A vacuum robot's dust bin is lowered in from above and meets the suction throat on a face sloping at 45°. Your part closes that joint.

The throat's opening is 76 mm wide and 21.5 mm along the slope. Round it, the fixed face offers 8 mm at each side, 4.4 mm above the opening and more below. With the bin home, its wall lies parallel to that face, 2.8 mm away. The bin is taken out after most runs and slides a little across the joint each time.

Inside is dusty air at up to 2,300 Pa below the room's pressure. The holding catch is light, so the joint mustn't push the bin up hard. 100,000 a year.

The joint needs something soft that tolerates a moulded gap and pushes back lightly. I use a frame of self-adhesive foam, die-cut from 4 mm sheet. In the 2.8 mm gap it is squeezed by 1.2 mm, or 30%, which takes up some warp in both faces.

The opening matches the throat at 76 × 21.5 mm with 1 mm corners, so the foam adds no step to the throat that could catch hair. The band is 4.1 mm wide all round. The 4.4 mm of face above the opening sets that limit, and a band about as wide as it is thick doesn't roll over when the bin slides past.

It sticks to the fixed face, so it stays in the robot when the bin is emptied. Suction helps: 2,300 Pa on the opening draws the two faces together with 3.8 N.

CAD program (CadQuery, mm):

```python
"""Throat seal."""

import cadquery as cq

THROAT_SIZE = (76, 21.5)


def plate(size, thickness, radius, grow=0.0):
    """A rectangle by its size and middle."""
    return (
        cq.Workplane("XY")
        .rect(size[0] + 2 * grow, size[1] + 2 * grow)
        .extrude(thickness)
        .edges("|Z")
        .fillet(radius)
    )


def foam_frame(opening, radius, thickness):
    """As wide as it is thick."""
    return plate(opening, thickness, radius + thickness, thickness + 0.1).cut(plate(opening, thickness, radius))


THROAT_SEAL = (THROAT_SIZE, 1, 4)


def make_throat_seal():
    """Foam frame between the throat and the bin."""
    return foam_frame(*THROAT_SEAL)


result = make_throat_seal()
```
